An orbital mixer's shaking mass sits high above its drive and tries to rock the case. A weight at the foot of one shaft must cancel that.
- Pull required: 158 N at 1,800 rpm, toward the side of the shaft's flat.
- Shaft end: 7.98 mm diameter, 7.3 mm long, with a flat 3.3 mm from the axis. An M4 screw with a 12 mm washer closes it from below.
- Room: 51 mm radius about the axis, and 10.9 mm of height from the shaft's shoulder down to the floor plate. An 11 mm hole in that plate, under the shaft, clears the screw's head.
- The works can't balance parts one by one, so the pull must follow from the shape.
- Damp air is possible. 1,500 a year.

At 188.5 rad/s, 158 N asks for 158 / 188.5² = 0.00445 kg m, or 4,450 g mm.

A half disc gives the most pull for its radius. In 8 mm steel it needs a radius of 47.5 mm, which leaves 3.5 mm to the wall. In aluminium of the same thickness it would need 68 mm and would not fit.

Mild steel plate, laser-cut, holds the outline closely enough to set the balance without trimming. Zinc plating keeps off rust. A hub of 9 mm radius closes round the shaft on the light side. The 8.2 mm hole has a flat, so the weight goes on in one direction only. The plate is 0.7 mm thicker than the shaft end is long, so the end screw clamps it firmly.

The part in CadQuery (millimetres):

```python
"""Lower weight."""

import math

import cadquery as cq

WEIGHT_T = 8
STUB_D = 8
STUB_FLAT = 3.3
LOWER_R = 47.5


def keyed_weight(radius, hub, shaft, flat, thickness):
    """A half disc on one side of a hub whose hole has the shaft's flat."""
    hole_r = shaft / 2 + 0.1
    flat_y = flat + 0.1
    flat_x = math.sqrt(hole_r**2 - flat_y**2)
    hole = (
        cq.Workplane("XY")
        .moveTo(-flat_x, flat_y)
        .threePointArc((0, -hole_r), (flat_x, flat_y))
        .close()
        .extrude(thickness)
    )
    return (
        cq.Workplane("XY")
        .moveTo(radius, 0)
        .threePointArc((0, radius), (-radius, 0))
        .close()
        .extrude(thickness)
        .union(cq.Workplane("XY").circle(hub).extrude(thickness))
        .edges("|Z")
        .fillet(2)
        .cut(hole)
    )


weight = keyed_weight(LOWER_R, 9, STUB_D, STUB_FLAT, WEIGHT_T)

result = weight
```
